The vacuum cart of a tube furnace needs a lid that also carries the vacuum line's way through and lies under the furnace bed's feet.

It fills a 540 mm square opening, level with the frame's top. Places are from the middle, x right and y to the rear. M4 threads at x, y = ±255 start 2 mm below the top. So do two bearers, each 30 mm wide, that run from side to side at y = 153 and y = -213.

Four feet, 50 mm across, stand over the bearers at x = -183 and 202, with up to 500 N each.

The vacuum bulkhead stands at (222, 228). Its 40 mm lower flange is let down through the panel. Its 74 mm plate rests on top and has three M4 screws on a 60 mm circle, one straight to the rear. They are driven from above, where nobody can hold a nut below. The valve on it is turned with 1.5 N·m.

Quantity: 60 a year.

The feet stand right over the bearers, so the sheet is only squeezed between them and need not span anything under their load. That allows a flat plate of 2 mm DC01, which also fills the step down to the bearers and threads. It is laser-cut and has no folds. Flanges turned down at the left and right edges would land on the bearers' ends.

The outline is 538 mm square and leaves 1 mm all round. Four 4.5 mm holes take the M4 screws.

For the bulkhead I cut a 44 mm hole. The 40 mm flange passes with 2 mm to spare all round, and the 74 mm plate still overlaps the edge by 15 mm. Round it are three 5.4 mm holes for M4 clinch nuts, pressed in from below, so the screws need no second hand. Turning the valve loads each screw with only 1.5 N·m / (3 x 30 mm) = 17 N sideways.

The model, in CadQuery:

```python
"""Vacuum top panel."""

import math
import cadquery as cq

CLEAR = {3: 3.4, 4: 4.5, 5: 5.5, 6: 6.6, 8: 9}
CLINCH_HOLE = {3: 4.2, 4: 5.4, 5: 6.4, 6: 8.7}
CART = 600
CART_TUBE = 30
OPENING = CART - 2 * CART_TUBE
PANEL = OPENING - 2
PANEL_SCREW = 255
TOP_T = 2
BULKHEAD_AT = (222, 228)
BULKHEAD_PCD = 60
BULKHEAD_COLLAR = 41


def grid(dx, dy, x=0, y=0):
    """The four corners of a rectangular hole pattern."""
    return [(x + i * dx / 2, y + j * dy / 2) for i in (-1, 1) for j in (-1, 1)]


def ring(pcd, count, start=90, x=0, y=0):
    """The places on a bolt circle."""
    angles = [math.radians(start + 360 * k / count) for k in range(count)]
    return [(x + pcd / 2 * math.cos(a), y + pcd / 2 * math.sin(a)) for a in angles]


def holes(d, start, end, at=((0, 0),)):
    return cq.Workplane("XY", origin=(0, 0, start)).pushPoints(at).circle(d / 2).extrude(end - start)


PANEL_SCREWS = grid(2 * PANEL_SCREW, 2 * PANEL_SCREW)


def top_panel():
    return (
        cq.Workplane("XY", origin=(0, 0, -TOP_T))
        .rect(PANEL, PANEL)
        .extrude(TOP_T)
        .edges("|Z")
        .fillet(2)
        .cut(holes(CLEAR[4], -TOP_T, 0, PANEL_SCREWS))
    )


BULKHEAD_SCREWS = ring(BULKHEAD_PCD, 3, 90, *BULKHEAD_AT)

result = (
    top_panel()
    .cut(holes(BULKHEAD_COLLAR + 3, -TOP_T, 0, [BULKHEAD_AT]))  # passes a KF25 flange
    .cut(holes(CLINCH_HOLE[4], -TOP_T, 0, BULKHEAD_SCREWS))
)
```
